The gear turns a quadcopter's vertical rotor shaft from a motor that lies flat, at 4.8 to 1. Take the rotor axis and the top of the shaft's head as datum.

- Shaft: 2.1 mm knurled seat above a 3.2 mm head.
- Pinion: PA6, 10 teeth, module 0.3, 20°, profile shift 0.4. Its axis is horizontal, 0.1 mm below the datum, and its teeth reach from 5.7 to 8.7 mm from the rotor axis.
- Above: the flange of a bronze bush, 4.5 mm across, with its face at 3.0 mm. The gear runs against it and passes on the rotor's lift.
- Housing: tapered bore, 15.87 mm across at the height of the flange's face and wider below.

Peak torque is 5.7 mN·m and lift 0.55 N, at up to 9,100 rpm. Make 400,000 a year, four per aircraft.

The ratio asks for 48 teeth. They point down over the pinion, so tooth force and lift both push the gear up against the bush, and it runs in one position.

A crown tooth only works where the pinion rolls outside its base circle. That radius is 1.5 × cos 20° = 1.41 mm, and 1.41 × 4.8 = 6.8 mm on the crown. The ring therefore starts at 7.0 mm. It ends at 7.7 mm, which leaves 0.24 mm to the housing. Before losses of 12 %, peak tooth force is 5.7 / 0.88 / 7.35 = 0.9 N.

Acetal slides well on bronze and on PA6, and moulds accurately. The hub is 4.3 mm across and 2.98 mm high, which leaves a 0.02 mm film at the flange. It stands 0.13 mm above the gear's back, so nothing else can rub. The web is 0.8 mm thick with six windows. The 2.05 mm bore presses onto the knurl by 0.05 mm. A moulded bore of this size varies by about ±0.03 mm, which leaves 0.02 to 0.08 mm of press. With a 2.08 mm bore, some gears would sit up to 0.01 mm loose and slip, and the aircraft would lose a rotor.

CAD program (build123d, mm):

```python
"""Crown gear. A spoked face gear that lies over the pinion, teeth downward; z = 0 lies on the shaft's head."""

import math
from build123d import *

MODULE, PINION_TEETH, CROWN_TEETH, PRESSURE = 0.3, 10, 48, math.radians(20)
SHIFT, DEDENDUM, BACKLASH, CROWN_FACE, CROWN_WEB = 0.4, 1.5, 0.15, (7, 7.7), 0.8      # shift and dedendum in modules
MOTOR_Z = 4.9
BUSH_FLANGE = (4.5, 0.5)
PRESS = 0.05                            # the moulded bore varies by plus or minus 0.03
TUBE_Z = (8.5, 12.9)                    # ends of the tube that holds the bushes; like MOTOR_Z and SHAFT_Z, measured from 5 mm below the datum
OIL_FILM = 0.02
SHAFT_D = 2.1
SHAFT_Z = 5
GEAR_HUB_L = TUBE_Z[0] - BUSH_FLANGE[1] - OIL_FILM - SHAFT_Z
GEAR_BACK = GEAR_HUB_L - 0.13


def polar(r, angle, centre=(0, 0)):
    return centre[0] + r * math.cos(math.radians(angle)), centre[1] + r * math.sin(math.radians(angle))


def outline_edges(points, z=0, inset=0):
    """Lines and arcs at height z through (x, y, corner radius) points, moved inward by inset."""
    spots = [Vector(p[0], p[1], z) for p in points]
    turn = math.copysign(1, sum(a.cross(b).Z for a, b in zip(spots, spots[1:] + spots[:1])))
    corners = []
    for k, spot in enumerate(spots):
        a, b = (spot - spots[k - 1]).normalized(), (spots[(k + 1) % len(spots)] - spot).normalized()
        inward = Vector(0, 0, turn).cross(a + b) / (1 + a.dot(b))
        spot, r = spot + inward * inset, sum(points[k][2:])
        if not r:
            corners.append([spot])
            continue
        convex, half = math.copysign(1, a.cross(b).Z * turn), math.acos(a.dot(b)) / 2
        r = max(r - convex * inset, 0.2)
        corners.append([spot - a * r * math.tan(half), spot + (b - a).normalized() * r * (1 / math.cos(half) - 1), spot + b * r * math.tan(half)])
    edges = []
    for corner, following in zip(corners, corners[1:] + corners[:1]):
        edges += [Edge.make_three_point_arc(*corner)] if len(corner) > 1 else []
        edges.append(Edge.make_line(corner[-1], following[0]))
    return edges


def plan(points, z=0, inset=0):
    """A sketch at height z, facing up."""
    face = Face(Wire(outline_edges(points, z, inset)))
    return face if face.normal_at().Z > 0 else -face


def half_section(profile):
    """A sketch through (r, z) points, to be revolved about z."""
    return Face(Wire.make_polygon([(r, 0, z) for r, z in profile]))


def prism(points, z0, z1, inset=0):
    return Solid.extrude(plan(points, z0, inset), (0, 0, z1 - z0))


PITCH_R = MODULE * PINION_TEETH / 2
BASE_R = PITCH_R * math.cos(PRESSURE)


def tooth_half(r):
    """Half the angle that a pinion tooth takes up at radius r, in radians."""
    involute = lambda r: math.tan(a := math.acos(min(BASE_R / r, 1))) - a
    return (math.pi / 2 + 2 * SHIFT * math.tan(PRESSURE)) / PINION_TEETH + involute(PITCH_R) - involute(r)


def crown_gap(x, radius, tip, root):
    """The section of a tooth space: the rack that rolls on the pinion at this radius of the crown."""
    rolling = radius * PINION_TEETH / CROWN_TEETH
    slope = math.tan(math.acos(BASE_R / rolling))
    half = lambda z: rolling * tooth_half(rolling) + (rolling + MOTOR_Z - SHAFT_Z - z) * slope + BACKLASH / 2
    return Wire.make_polygon([(x, s * half(z), z) for s, z in ((-1, root), (1, root), (1, tip - 0.03), (-1, tip - 0.03))])


line = MOTOR_Z + PITCH_R + SHIFT * MODULE - SHAFT_Z
tip, root, web = line - MODULE, line + DEDENDUM * MODULE, GEAR_BACK - CROWN_WEB
(inner, outer), bore, hub = CROWN_FACE, (SHAFT_D - PRESS) / 2, BUSH_FLANGE[0] / 2 - 0.1
with BuildPart() as gear:
    revolve(half_section([(bore + 0.2, 0), (hub - 0.05, 0), (hub, web), (inner, web), (inner, tip), (outer, tip), (outer, GEAR_BACK), (hub, GEAR_BACK),
                          (hub, GEAR_HUB_L), (bore, GEAR_HUB_L), (bore, 0.3)]), Axis.Z)
    with PolarLocations(0, CROWN_TEETH):
        add(Solid.make_loft([crown_gap(inner - 0.05, inner, tip, root), crown_gap(outer + 0.02, outer, tip, root)], ruled=True), mode=Mode.SUBTRACT)
    with PolarLocations(0, 6):
        add(prism([(*polar(2.8, -15), 0.3), (*polar(6, -24), 0.5), (6.2, 0), (*polar(6, 24), 0.5), (*polar(2.8, 15), 0.3)], 0, GEAR_HUB_L), mode=Mode.SUBTRACT)

result = gear.part
```
